- One of two side supports that hang a caster's shelf under a robot's base plate. It also has to catch the robot when it leans sideways.
- Datum: underside of the base, and the caster ball's cross line.
- Base: 3 thick, with a slot 12.3 × 3.2 centred on the cross line.
- Shelf: 3 thick, with a tab 12 wide, its top 10.25 below the base.
- Floor: 36.25 below the base. Keep at least 2 mm clear when level, and touch down before 8° of lean. The robot leans about a line 27 mm inboard of this piece's outer face.
- Wire sockets begin 17 behind the cross line.
- Load: 15 N up from the shelf.
- Smooth indoor floors. Make 400 a year.

One flat piece can do both jobs if it carries on past the shelf towards the floor. I laser-cut it from 3 mm MDF.

It ends 2.5 mm over the floor, so it lands at atan(2.5/27) = 5° of lean. The foot is a half circle of 11 mm radius, which slides forwards or backwards without a corner to catch.

The piece is 22 wide. That leaves 4.8 mm of wood on each side of the shelf's slot and stays 6 mm clear of the wire sockets. The slot is 12.3 × 3.2, level with the shelf's top at 10.25 below the base, so it sets the caster's height without measuring.

A 12 mm tab with chamfered tips is glued into the base, and the shoulders beside it take the 15 N straight up.

The part in build123d (millimetres):

```python
"""Caster cheek. Hangs under the base, takes the shelf's tab and ends in a skid; the origin lies on the base's underside."""

from build123d import *

SHEET = 3
PLAY = 0.2
SLOT_W = SHEET + PLAY  # glued slot, which takes the thickest sheet
TAB_PLAY = 0.3
TAB_LEAD = 0.6  # chamfer that finds the slot
WHEEL_D = 60
AXLE_Z = WHEEL_D / 2
SOCKET_W = 12.5
BELLY = AXLE_Z + SOCKET_W / 2  # underside of the base over the floor
CASTER_H = 23
CHEEK_L = 22
CHEEK_TAB = 12
SKID_Z = 2.5  # a cheek's round foot hangs this far over the floor, and catches the robot after 5 degrees of lean
SHELF_TOP = CASTER_H + SHEET
HANGING = (Align.CENTER, Align.MAX)

straight = BELLY - SKID_Z - CHEEK_L / 2
with BuildPart() as cheek:
    with BuildSketch() as outline:
        Rectangle(CHEEK_L, straight, align=HANGING)
        with Locations((0, -straight)):
            Circle(CHEEK_L / 2)
        with Locations((0, SHEET / 2)):
            Rectangle(CHEEK_TAB, SHEET)
        chamfer(outline.vertices().group_by(Axis.Y)[-1], TAB_LEAD)
        with Locations((0, SHELF_TOP - BELLY)):
            Rectangle(CHEEK_TAB + TAB_PLAY, SLOT_W, align=HANGING, mode=Mode.SUBTRACT)
    extrude(amount=SHEET)

result = cheek.part
```
